One person must be able to close a 300 mm gate valve by pulling on bare spokes, which have no rim at their ends. Design the spoke.

Five of them stand in a steel hub, 72° apart, and rise outward at 30°. Each has a hole in the hub 12.1 mm wide and 14 mm deep, whose mouth is centred 45 mm from the wheel's axis. A hoop of 6 mm rod, 150 mm in mean diameter, lies on top of the spokes and ties them 40 mm out from the hub.

The tips must reach 190 mm from the axis and stay within 260 mm, where the next valve begins. Seating the gate takes 140 N m and the drive is sized for 200 N m, shared by two hands on two of the spokes. The valve stands in the rain. With five to a valve and 300 valves, we need 1,500 a year.

The reach sets the length. From 45 to 190 mm at a 30° rise is 168 mm along the spoke, and 14 mm more sits in the hub: 182 mm.

The hub's hole sets the diameter at 12 mm, so strength has to come from the steel. At the seating torque each hand pulls 140 / 0.38 = 368 N. If the hoop takes no share, the bending stress at the hub is 368 × 168 / 170 = 364 MPa, already above the yield of S355. At 200 N m it is 526 N and 521 MPa. I use 42CrMo4, bought as tempered bar. Its price is that hub and spokes must be preheated for welding.

The rest is a plain round bar, cut and chamfered on a lathe. The 1.5 mm chamfers lead one end into its hole and take the sharp edge off the other, where the hand is. Both ends are alike, so it can't be fitted the wrong way round. Paint follows after welding.

The model, in build123d:

```python
"""Spoke."""

from build123d import *

SPOKE_D = 12
SPOKE_L = 182


def eased(d, start, end, edge=0.5):
    """A chamfered length of shaft; with a negative edge, of bore."""
    return [(d - 2 * edge, start), (d, start + abs(edge)), (d, end - abs(edge)), (d - 2 * edge, end)]


outside = eased(SPOKE_D, 0, SPOKE_L, 1.5)
inside = None

outline = outside + (inside or [(0, outside[0][1]), (0, outside[-1][1])])[::-1]
with BuildPart() as solid:
    with BuildSketch(Plane.XZ) as section:
        Polygon(*[(p[0] / 2, p[1]) for p in outline], align=None)
        for d, z, r in (p for p in outline if len(p) == 3):
            fillet(section.vertices().sort_by_distance((d / 2, z))[0], r)
    revolve(axis=Axis.Z)

result = solid.part
```
